At the nose of a push-rod actuator, one part should do two jobs: cushion the rod's return past its stroke, and keep dust off the sliding rod.

It stands in a round pocket, 19.4 mm in diameter, and is glued to the floor. Datum: the pocket's floor. A fixed guide, 11.97 mm in diameter, stands 1 mm proud of the floor at the centre. A hard steel washer, bonded on, has its rear face 5 mm ahead of the floor; a collar on the rod strikes it. The rod is 8.96 mm round with two flats 6.96 mm apart, and slides at 200 mm/s.

A blow brings 1.59 J, 0.57 from the motor's rotor and 1.02 from the 51 kg payload on the rod, and the motor may still push with 500 N. The bearing behind takes 2.6 kN. The guide must not be hit. Indoors, some grease. We need 1,000 a year and can afford a small mould.

Urethane is tough enough to take blows and soft enough to wipe, so ring and lip are one TPU moulding. A lip to a flatted section can't be turned, and the small mould pays for itself by saving a second part.

The ring is 17.5 mm over 12 mm and 5 mm high: 127 mm², about 1.1 kN/mm in a 95 Shore A grade. The blow alone would give √(2 × 1,590 × 1,100) = 1.9 kN. With the motor pushing, the ring would need a 2.2 mm squeeze, but ring and lip fill the pocket at about 1.8 mm, with 0.7 J still to stop. So 95 Shore A is too soft, and the part is moulded in a grade twice as stiff, about 55 Shore D. At 2.2 kN/mm the ring stops blow and motor in 1.45 mm with 3.2 kN, well short of the guide. The bearing carries only the motor's push and the rotor's share, 500 + 0.57/1.59 × 2,700 = 1,470 N, under its limit. The lip gets stiffer too, and its drag on the rod is still to be tried. The ring has 0.95 mm round it to bulge into, and its bore centres on the guide's nose.

The lip follows the rod's section with 0.13 mm of grip a side. It is 0.7 to 1 mm thick at its edge and thicker at the root, so it bends without folding. It sits 0.4 mm behind the front face, clear of the washer.

The part in CadQuery (millimetres):

```python
"""Wiper. Urethane buffer and wiper in one: its ring cushions retraction, and the lip inside it strips the rod.

z = 0 is the front face, on the washer; the pocket's floor is at z = 5.
Moulded in TPU of about 55 Shore D; in 95 Shore A, with the motor pushing, ring and lip would fill the pocket before the blow is stopped.
"""

import cadquery as cq

BUFFER_D = 17.5
BUFFER_T = 5
WIPER_SETBACK, WIPER_ROOT, WIPER_LAND, WIPER_GRIP = 0.4, 1.4, 0.6, 0.3  # the lip in the ring
ROD_FLATS = 7
ROD_D = 9  # across the round sides between the two flats
BUSH_D = 12


def flatted_round(length, oversize=0):
    """A length of the rod's section, from z = 0."""
    flats = cq.Workplane("XY").box(2 * ROD_D, ROD_FLATS + oversize, 2 * length)
    return cq.Workplane("XY").circle((ROD_D + oversize) / 2).extrude(length).intersect(flats)


LIP_BLANK_D = ROD_FLATS - 1  # before the rod's section is cut through it
WIPER_BACK = [(LIP_BLANK_D, WIPER_SETBACK + WIPER_LAND), (BUSH_D, WIPER_SETBACK + WIPER_ROOT), (BUSH_D, BUFFER_T)]

corners = [
    *WIPER_BACK, (BUFFER_D, BUFFER_T), (BUFFER_D, 0), (BUSH_D, 0), (BUSH_D, WIPER_SETBACK), (LIP_BLANK_D, WIPER_SETBACK),
]

wiper = (
    cq.Workplane("XZ")
    .polyline([(d / 2, z) for d, z in corners])
    .close()
    .revolve(360, (0, 0), (0, 1))
    .faces("<Z")
    .edges(cq.selectors.RadiusNthSelector(-1))
    .fillet(0.5)
    .cut(flatted_round(BUFFER_T, -WIPER_GRIP))
)

result = wiper
```
